A toothed belt lies along the top of a 200 mm wide beam and pulls a palletizing robot sideways. It needs a cover against dust and fingers that a fitter can take off alone, without touching the drive.

Datum: the beam's top front edge; x forward, z up, y along the beam from the cover's end at the drive.
- Belt, wheels and tensioner reach up to z = 66 and back to x = -192.
- A bracket 8 mm thick joins belt and robot. It passes from y = 40 to 2,124 at z = 29 to 37.
- Behind the front opening, the belt's clamp pad travels at x = -83. In front of it, a stop plate travels at x = -70.
- A fixed strip at x = -74 already closes the lowest 25 mm, from y = 0 to 2,172.
- Threads for M5 screws are in the beam's back, 30 mm below its top, at y = 50, 587.5, 1,125, 1,226, 1,763.5 and 2,301.
- Length to cover: 2,350 mm.
- The robot works inside a fence. Opening its gate stops the drives.
- 120 machines a year.

A folded channel of 1.5 mm S235 sheet does it: a back, a roof and a short front lip. Laser and press brake need no tool of their own.

The roof's underside is at 69 mm, 3 mm over the tensioner. The lip hangs from the roof down to z = 42. With the fixed strip it leaves a slit of 17 mm, in which the 8 mm bracket runs with 4 to 5 mm above and below. In depth the lip stands between two moving parts, 8 mm from the clamp pad and 3 mm from the stop plate.

At the front the cover doesn't keep fingers out. One fits through the 17 mm slit and meets the clamp pad 8 mm behind the lip. Over the last 179 mm, past the strip's end, the opening is 42 mm high, right in front of the tensioner's wheel. Here the fence has to do the guarding: the belt may run only with the gate shut.

The back reaches 50 mm down behind the beam and is held there by three screws. Their holes are 6.6 mm for M5, so the cover needn't match the threads exactly.

Two lengths of 1,175 mm, 1 mm apart, cover the run. Each weighs under 4 kg, lifts up over the tensioner and comes away backwards.

The model, in CadQuery:

```python
"""Belt cover."""

import cadquery as cq

CLEAR = {5: 5.5, 6: 6.6, 8: 9, 10: 11, 12: 13.5, 16: 18}
FRAME_H = 1900
FRAME_TUBE_W = 200
COVER_L = 1175
COVER_FRONT, COVER_TOP, COVER_LIP, COVER_DROP, COVER_T = -74, 70, 28, 50, 1.5
COVER_SCREWS, COVER_SCREW_Z = (50, COVER_L / 2, COVER_L - 50), FRAME_H - 30


def cover(length, lip, screws):
    back = -FRAME_TUBE_W - COVER_T / 2
    h = COVER_T / 2
    r_in, r_out = COVER_T, 2 * COVER_T
    sheet = (
        cq.Workplane("XZ")
        # outside of the sheet
        .moveTo(back - h, -COVER_DROP)
        .lineTo(back - h, COVER_TOP + h - r_out)
        .tangentArcPoint((back - h + r_out, COVER_TOP + h), relative=False)
        .lineTo(COVER_FRONT + h - r_out, COVER_TOP + h)
        .tangentArcPoint((COVER_FRONT + h, COVER_TOP + h - r_out), relative=False)
        .lineTo(COVER_FRONT + h, COVER_TOP - lip)
        # inside of the sheet
        .lineTo(COVER_FRONT - h, COVER_TOP - lip)
        .lineTo(COVER_FRONT - h, COVER_TOP - h - r_in)
        .tangentArcPoint((COVER_FRONT - h - r_in, COVER_TOP - h), relative=False)
        .lineTo(back + h + r_in, COVER_TOP - h)
        .tangentArcPoint((back + h, COVER_TOP - h - r_in), relative=False)
        .lineTo(back + h, -COVER_DROP)
        .close()
        .extrude(-length)
    )
    holes = (
        cq.Workplane("YZ", origin=(back - h, 0, 0))
        .pushPoints([(y, COVER_SCREW_Z - FRAME_H) for y in screws])
        .circle(CLEAR[6] / 2)
        .extrude(COVER_T)
    )
    return sheet.cut(holes)


result = cover(COVER_L, COVER_LIP, COVER_SCREWS)
```
